- Sits between a robot's forearm and its wrist, and holds two small servo motors that reach back into the forearm.
- Datum: the forearm's roll axis; coordinates (y, z) across it.
- Motors, 40 mm square, at (−67, 20.5) and (−70, −20.5): pilot 30 mm, 6 mm flange, two M4 x 16 screws each on a 46 mm circle, driven from the motor's side. Each has a 16 mm gear that works in the wrist.
- The wrist's gear shafts, with nuts 11.5 mm across the corners, end 1 mm behind its rear face at (−85, 20.5) and (−88, −20.5).
- Four M6 bolts clamp forearm and wrist together at (−96, ±38) and (−34, ±34). A 6 mm pin at (−34, 16) and an 8 mm diamond pin at (−34, −16) line them up.
- Room: y from −112 to −22, z ±50. Hoses pass beyond.
- Up to 170 N m goes through the joint. Grease stays on the wrist's side.
- 60 a year.

Gear mesh depends on where the motors sit relative to the wrist's shafts, so the plate's bores and pin holes must be accurate to each other. I mill it from 6061 plate in two set-ups.

Its thickness is 12 mm. The motors' M4 screws pass a 6 mm flange and get 10 mm of thread. The wrist bolts only squeeze the plate, so the 170 N m hardly bends it.

On the motor side each pilot has a 30 mm seat with a recess for an O-ring, which stops the grease that comes past the gear. The M4 holes go right through the plate outside the O-rings, so their screws go in with thread lock, which seals the threads, and the face toward the wrist gets flange sealant. An 18.5 mm hole lets the 16 mm gear through, so motors and plate go in as one unit and the wrist closes over them.

On the wrist side two 13 mm pockets, 2.5 mm deep, clear the ends of the gear shafts. The outline, 86 x 96 mm, stops at y = −24, clear of the hoses.

The model, in build123d:

```python
"""Wrist motor plate."""

import math
from functools import cache
from types import SimpleNamespace as Sizes
from build123d import *

CLEARANCE = {3: 3.4, 4: 4.5, 5: 5.5, 6: 6.6, 8: 9, 10: 11, 12: 13.5, 16: 18}
O_RING_SEAT = (2, 1.15)
PLAY = 0.04
MOTOR = {
    "J1": Sizes(frame=90, stator=140, brake=42, encoder=24, pilot=80, circle=100, screw=6, shaft=16, seat=(13.5, 27.5)),
    "J2": Sizes(frame=110, stator=95, brake=30, encoder=22, pilot=95, circle=130, screw=8, shaft=19, seat=(20, 40)),
    "J3": Sizes(frame=90, stator=95, brake=30, encoder=24, pilot=80, circle=100, screw=6, shaft=16, seat=(18, 36)),
    "J4": Sizes(frame=60, stator=80, brake=28, encoder=18, pilot=50, circle=70, screw=5, shaft=10, seat=(11.5, 21.5)),
    "wrist": Sizes(frame=40, stator=92, brake=28, encoder=16, pilot=30, circle=46, screw=4, shaft=8, seat=(15, 23)),
}
WRIST_DRIVE = Sizes(module=0.8, wheel=27, pinion=18, hypoid={"J5": 40, "J6": 9}, bevel=3, y={"J5": -85, "J6": -88}, z={"J5": 20.5, "J6": -20.5}, shaft=6, head=(13, 11), reach=(102, 118))
DIAMOND_PIN = Sizes(head=8, shank=6, deep=8, high={"J1": 10, "wrist": 20})
MOTOR_PLATE_T = 12
WRIST_SIDE = -24
WRIST_ROOT = (-108, 47)
WRIST_BOLTS = [(-96, 38), (-96, -38), (-34, 34), (-34, -34)]


def ring_of(d, count, start=0):
    return [(d / 2 * math.cos(a), d / 2 * math.sin(a)) for a in (math.radians(start + 360 * k / count) for k in range(count))]


def spots(frame, points):
    """Places on a frame's XY plane; a screw that stands there points along -z."""
    return [frame * Pos(*p) for p in points]


def centres(drive):
    return drive.module * (drive.wheel + drive.pinion) / 2


def motor_holes(size):
    return ring_of(MOTOR[size].circle, 2 if size == "wrist" else 4, 45)


HERE, FLIP = Location(), Rot(180, 0, 0)
WRIST_MOTORS = {j: (WRIST_DRIVE.y[j] + centres(WRIST_DRIVE), WRIST_DRIVE.z[j]) for j in ("J5", "J6")}
WRIST_SHAFTS = {j: (WRIST_DRIVE.y[j], WRIST_DRIVE.z[j]) for j in ("J5", "J6")}
WRIST_DOWELS = [(-34, 16), (-34, -16)]
WRIST_PINS = (6, DIAMOND_PIN.head)


def boss(places, d, z0, z1, mode=Mode.ADD):
    with Locations(*[at * Pos(0, 0, (z0 + z1) / 2) for at in places]):
        Cylinder(d / 2, abs(z1 - z0), mode=mode)


def bore(places, d, z0, z1):
    boss(places, d, z0, z1, Mode.SUBTRACT)


def outline(points, radius=0):
    """A sketch through corners (x, y) or (x, y, radius)."""
    with BuildSketch(mode=Mode.PRIVATE) as sketch:
        with BuildLine():
            Polyline(*[p[:2] for p in points], close=True)
        make_face()
        for p in points:
            if r := (p[2] if len(p) > 2 else radius):
                fillet(sketch.vertices().sort_by_distance((*p[:2], 0))[0], r)
    return sketch.sketch


def rectangle(x0, x1, y0, y1, radius=0):
    return outline([(x0, y0), (x1, y0), (x1, y1), (x0, y1)], radius)


def prism(sketch, z0, z1, frame=HERE, mode=Mode.ADD, taper=0):
    """Extrudes a sketch on a frame from z0 to z1, narrowing by the taper on its way."""
    way = Plane(frame).z_dir * math.copysign(1, z1 - z0)
    faces = [f if f.normal_at().dot(way) > 0 else -f for f in (frame * Pos(0, 0, z0) * sketch).faces()]
    extrude(faces, abs(z1 - z0), taper=taper, mode=mode)


def o_ring_recess(size):
    return MOTOR[size].pilot + 2 * O_RING_SEAT[0]


def motor_seat(places, size):
    """The pilot's bore and the O-ring's recess; z points to the motor."""
    bore(places, o_ring_recess(size), -O_RING_SEAT[1], 0)
    bore(places, MOTOR[size].pilot + PLAY, -3.5, 0)


@cache
def make_wrist_motor_plate():
    """Carries the wrist's two motors, J5 and J6, between the forearm and the wrist.
    Its x and y are the brief's y and z; its z runs from the motors' face at 0 toward the wrist."""
    m = MOTOR["wrist"]
    with BuildPart() as plate:
        prism(rectangle(WRIST_ROOT[0] - 2, WRIST_SIDE, -WRIST_ROOT[1] - 1, WRIST_ROOT[1] + 1, 10), 0, MOTOR_PLATE_T)
        for at in spots(HERE, WRIST_MOTORS.values()):
            motor_seat([at * FLIP], "wrist")
            bore([at], 18.5, 0, MOTOR_PLATE_T)
            bore(spots(at, motor_holes("wrist")), m.screw, 0, MOTOR_PLATE_T)
        bore(spots(HERE, WRIST_BOLTS), CLEARANCE[6], 0, MOTOR_PLATE_T)
        bore(spots(HERE, WRIST_SHAFTS.values()), 13, MOTOR_PLATE_T - 2.5, MOTOR_PLATE_T)  # clears the ends of the wrist's gear shafts and their nuts
        for at, d in zip(spots(HERE, WRIST_DOWELS), WRIST_PINS):
            bore([at], d, 0, MOTOR_PLATE_T)
    return plate.part


result = make_wrist_motor_plate()
```
